The port fitting joins a robot's vacuum nipple to the metal core of a suction cup. It carries both air and load. Datum: the core's top face; heights are positive toward the robot.

- Robot side: female 3/8 NPT, top face at +13 mm or lower, held with a metric open-ended spanner.
- Core: 18 mm bore to -3.5, G3/8 female thread from -4.2 to -14.3, floor at -16.4 with a 12.3 mm opening.
- An O-ring lies in the core's top face in a seat 21.7 mm across. The fitting must cover it and bear on the 25 mm rim outside it.
- A mesh disc, 11 mm across and 2 mm thick, enters from below. It must withstand suction and a 5 bar blow-off, and come out when pushed from the port.
- Loads at -22.6: 436 N pull, 573 N sideways. Tightening torque: 10 N m.
- Other port threads will exist, so mark this one visibly.
- Quantity: 10,000 a year.

Hexagon bar of 6061-T6, 22 mm across flats, gives the spanner faces without milling, and everything else is turned. The hexagon is 13 mm high. A 1.5 mm groove round it marks the NPT thread.

The port needs 8.5 turns, or 12.0 mm, plus room for the tool to run out, so its bore is 14.2 mm deep. That reaches 1.2 mm below the seat. A 17.95 mm pilot, 3.2 mm long, surrounds the bore's end and leaves a 2.0 mm web beneath it. Preload of 3 kN plus the pull shears the web at 39 MPa.

The G3/8 stub ends at -16.1, which gives 9 mm of engagement and 0.3 mm of clearance to the floor. Sideways load makes 13 N m at the seat, which opens at about 14.5 under full pull, so the preload has to be measured. The seat is narrow at the flats, only 0.15 mm.

The mesh disc presses into a 10.9 mm seat against a shoulder that takes the suction. A 9 mm air bore lets a rod reach it. Blow-off pushes the disc off the shoulder: at 5 bar a clogged one takes 47 N, which the press fit alone resists, and the core's opening would let it through. The force that pushes it out has to be measured, and be at least 100 N.

The model, in FreeCAD:

```python
"""Fitting. Hexagon with the vacuum port, which also mounts the cup; the groove marks the NPT thread."""

import math
import FreeCAD as App
import Part
from FreeCAD import Vector

HEX_FLATS = 22
HEX_CORNERS = 24
HEX_HEIGHT = 13
HEX_CHAMFER = 1.3
GROOVE_D = 21.6
GROOVE_WIDTH = 1.5
GROOVE_Z = 6.5
STUB_D = 16.66  # G3/8, ISO 228-1
STUB_LENGTH = 16.1  # 9 mm of thread engage, which is stronger than the hollow stub
STUB_CHAMFER = 1
RELIEF_D = 14.8
RELIEF_WIDTH = 2.1
PILOT_BORE = 18  # H8, in the core
PILOT_D = PILOT_BORE - 0.05  # centres the fitting, backs the O-ring and carries the floor of the port
PILOT_LENGTH = 3.2
AIR_BORE = 9
EDGE_BREAK = 0.3
ROOT_ROUND = 0.4
BORE_ROUND = 0.2
PORT_PITCH = 25.4 / 18
PORT_TAPER = 1 / 16  # on diameter
PORT_ANGLE = 60
PORT_GAUGE_D = 15.926  # pitch diameter E1
PORT_THREAD_HEIGHT = 0.8 * PORT_PITCH
PORT_MAJOR = PORT_GAUGE_D + PORT_THREAD_HEIGHT
PORT_MINOR = PORT_GAUGE_D - PORT_THREAD_HEIGHT
PORT_FLAT = PORT_PITCH / 2 - PORT_THREAD_HEIGHT * math.tan(math.radians(PORT_ANGLE / 2))  # of root and crest
PORT_TURNS = 8.5  # 4.3 by hand, 3 by spanner and 1 of gauge tolerance
PORT_LENGTH = PORT_TURNS * PORT_PITCH
PORT_OVERLAP = 1e-4  # of a turn, so that no film is left between one turn and the next
PORT_DEPTH = 14.2  # 1.5 pitches of run-out under the last full turn
PORT_MOUTH = 17.2  # countersunk past the root, so that the first turn has no feather edge
PORT_SINK = (PORT_MOUTH - PORT_MINOR) / (2 - PORT_TAPER)  # where the 90 degree countersink meets the taper
FILTER_D = 11
FILTER_SEAT_D = FILTER_D - 0.1  # press fit, which the thin crimped rim takes up
FILTER_SEAT_DEPTH = 2.2


def tan(degrees):
    return math.tan(math.radians(degrees))


def section(points):
    """Closed wire through these (x, z) points."""
    corners = [Vector(x, 0, z) for x, z in points]
    return Part.makePolygon(corners + corners[:1])


def turned(points):
    """Solid of revolution about Z of the section through these (radius, z) points."""
    return Part.Face(section(points)).revolve(Vector(0, 0, 0), Vector(0, 0, 1), 360)


def ring(shape, point):
    """Circular edges with this radius and height."""
    radius, z = point
    return [e for e in shape.Edges if isinstance(e.Curve, Part.Circle)
            and abs(e.Curve.Radius - radius) < 1e-4 and abs(e.Curve.Center.z - z) < 1e-4]


def on_taper(diameter, depth):
    """Radius and height, at a depth in the port, of the cone that has this diameter at the face."""
    return (diameter - depth * PORT_TAPER) / 2, HEX_HEIGHT - depth


def make_port_turn(depth):
    """One turn of the port's thread groove, rising on the taper from this depth."""
    root, z = on_taper(PORT_MAJOR, depth)
    inner = root - PORT_THREAD_HEIGHT - PORT_FLAT / 2
    half = PORT_FLAT / 2 + (root - inner) * tan(PORT_ANGLE / 2)
    path = Part.makeHelix(PORT_PITCH, PORT_PITCH * (1 + PORT_OVERLAP), root, math.degrees(math.atan(PORT_TAPER / 2)))
    path.translate(Vector(0, 0, z))
    profile = section([(root, z - PORT_FLAT / 2), (root, z + PORT_FLAT / 2), (inner, z + half), (inner, z - half)])
    return path.makePipeShell([profile], True, True)


relief_end = -PILOT_LENGTH - RELIEF_WIDTH
filter_shoulder = FILTER_SEAT_DEPTH - STUB_LENGTH
port_floor = on_taper(PORT_MINOR, PORT_DEPTH)
turns = [make_port_turn(PORT_LENGTH - turn * PORT_PITCH) for turn in range(math.ceil(PORT_TURNS))]

blank = turned([
    (0, HEX_HEIGHT),
    (0, -STUB_LENGTH),
    (STUB_D / 2 - STUB_CHAMFER, -STUB_LENGTH),
    (STUB_D / 2, STUB_CHAMFER - STUB_LENGTH),
    (STUB_D / 2, relief_end),
    (RELIEF_D / 2, relief_end),
    (RELIEF_D / 2, -PILOT_LENGTH),
    (PILOT_D / 2 - EDGE_BREAK, -PILOT_LENGTH),
    (PILOT_D / 2, EDGE_BREAK - PILOT_LENGTH),
    (PILOT_D / 2, 0),
    (HEX_CORNERS / 2 - EDGE_BREAK, 0),
    (HEX_CORNERS / 2, EDGE_BREAK),
    (HEX_CORNERS / 2, GROOVE_Z),
    (GROOVE_D / 2, GROOVE_Z),
    (GROOVE_D / 2, GROOVE_Z + GROOVE_WIDTH),
    (HEX_CORNERS / 2, GROOVE_Z + GROOVE_WIDTH),
    (HEX_CORNERS / 2, HEX_HEIGHT - HEX_CHAMFER),
    (HEX_CORNERS / 2 - HEX_CHAMFER, HEX_HEIGHT),
])
blank = blank.makeFillet(ROOT_ROUND, ring(blank, (PILOT_D / 2, 0)))
blank.rotate(Vector(0, 0, 0), Vector(0, 0, 1), 30)  # keeps the seam off the hexagon's corners

hex_radius = HEX_FLATS / 2 / math.cos(math.radians(30))
hex_reach = HEX_HEIGHT + STUB_LENGTH
hex_points = [Vector(hex_radius * math.cos(math.radians(60 * i)), hex_radius * math.sin(math.radians(60 * i)), -hex_reach)
              for i in range(6)]
hexagon = Part.Face(Part.makePolygon(hex_points + hex_points[:1])).extrude(Vector(0, 0, 2 * hex_reach))

bore = turned([
    (0, HEX_HEIGHT),
    (0, -STUB_LENGTH),
    (FILTER_SEAT_D / 2 + EDGE_BREAK, -STUB_LENGTH),
    (FILTER_SEAT_D / 2, EDGE_BREAK - STUB_LENGTH),
    (FILTER_SEAT_D / 2, filter_shoulder),
    (AIR_BORE / 2, filter_shoulder),
    (AIR_BORE / 2, HEX_HEIGHT - PORT_DEPTH),
    port_floor,
    on_taper(PORT_MINOR, PORT_SINK),
    (PORT_MOUTH / 2, HEX_HEIGHT),
])
bore = bore.makeFillet(BORE_ROUND, ring(bore, port_floor) + ring(bore, (FILTER_SEAT_D / 2, filter_shoulder)))

fitting = blank.common(hexagon).cut(bore)
for turn in turns:
    fitting = fitting.cut(turn)

result = fitting
Part.show(result)
```
